A safety scanner looks out through a slot round the end of a vehicle's shell, 77 to 128 mm above the floor. This piece closes the slot's top and the upper part of its back. Depths are from the end panel's inner face. It joins that panel's lower edge and the side panels, 547 mm apart inside, with 28.5 mm corner radii. Its back meets a lower wall at 67 mm depth, 92 mm above the floor. The scanner's head, 70 mm across and reaching 119 mm high, stands on the centreline at 67 mm depth and is slid in from behind. Two M12 photocells look out 256 mm either side, 105 mm high. The chassis begins at 72 mm depth, and the shell is lowered past it. 240 a year.

Top and back can be one angle with a single fold, which saves a weld along the slot's deepest corner. It is 1.5 mm DC01 sheet, laser-cut and welded to the panels round it. The fold has a 5 mm radius on the slot side, and the front corners of the top are rounded to fit the shell.

The scanner's head stands right in the line of the back wall. A notch 100 mm wide therefore runs through the wall and the fold, with 15 mm free on each side of the head as it slides in. The top passes 9 mm above it.

The wall's rear face lies at 68.5 mm, so the shell comes down with 3.5 mm to the chassis. Two 12.5 mm holes in the wall take the photocells.

CAD program (FreeCAD, mm):

```python
"""Slot roof. x = 0 is the vehicle's middle: the end panel's inner face lies at x = -401, and depth runs from it toward +x. z is the height above the floor."""

import FreeCAD as App
import Part
from FreeCAD import Vector

END_X, SIDE_Y, HEIGHT, SKIRT_Z = 402.5, 275, 850, 20
SKIN, CORNER_R = 1.5, 30
INNER_X = END_X - SKIN
INNER_Y = SIDE_Y - SKIN
SLOT_X, SLOT_Z, SLOT_R = 334, (77, 128), 5
SLOT_CELL = (256, 105)
SLOT_SEAM_Z = 92
SCANNER_BAY_W, SCANNER_BAY_R = 100, 3
BASE_Z = 136
CELL_HOLE = 12.5


def folded(points, t, r):
    """The section of a sheet with one square fold to the right: one face runs through the points, the metal lies to its left, r is the inside radius."""
    start, corner, end = [Vector(x, 0, z) for x, z in points]
    way_in = (corner - start).normalize()
    way_out = (end - corner).normalize()
    centre = corner + (way_out - way_in) * r
    middle = (way_in - way_out).normalize()
    a, b = centre - way_out * r, centre + way_in * r
    c, d = centre + way_in * (r + t), centre - way_out * (r + t)
    start_left, end_left = start - way_out * t, end + way_in * t
    edges = [
        Part.LineSegment(start, a).toShape(),
        Part.Arc(a, centre + middle * r, b).toShape(),
        Part.LineSegment(b, end).toShape(),
        Part.LineSegment(end, end_left).toShape(),
        Part.LineSegment(end_left, c).toShape(),
        Part.Arc(c, centre + middle * (r + t), d).toShape(),
        Part.LineSegment(d, start_left).toShape(),
        Part.LineSegment(start_left, start).toShape(),
    ]
    return Part.Face(Part.Wire(edges))


def slab(width, height, radius, span, centre=(0, 0)):
    """A rectangle with round corners, over a span of z."""
    depth = span[1] - span[0]
    corner = Vector(centre[0] - width / 2, centre[1] - height / 2, span[0])
    box = Part.makeBox(width, height, depth, corner)
    return box.makeFillet(radius, [e for e in box.Edges if e.BoundBox.ZLength > depth / 2])


def inner_room():
    """The room inside the shell."""
    return slab(2 * INNER_X, 2 * INNER_Y, CORNER_R - SKIN, (0, HEIGHT))


def slot_lining(*points, bay):
    """One of the two angles that line the scanner slot; they meet in a seam along its back. The scanner's bay reaches that far forward, through the fold."""
    section = folded(points, SKIN, SLOT_R).translated(Vector(0, -INNER_Y, 0))
    lining = section.extrude(Vector(0, 2 * INNER_Y, 0)).common(inner_room())
    return lining.cut(slab(2 * bay, SCANNER_BAY_W, SCANNER_BAY_R, (SKIRT_Z, BASE_Z), (-SLOT_X, 0)))


roof = slot_lining((-INNER_X, SLOT_Z[1]), (-SLOT_X, SLOT_Z[1]), (-SLOT_X, SLOT_SEAM_Z), bay=SLOT_R + SKIN + SCANNER_BAY_R)
for y in (-SLOT_CELL[0], SLOT_CELL[0]):
    roof = roof.cut(Part.makeCylinder(CELL_HOLE / 2, SKIN + 2, Vector(-SLOT_X - 1, y, SLOT_CELL[1]), Vector(1, 0, 0)))

result = roof
Part.show(result)
```
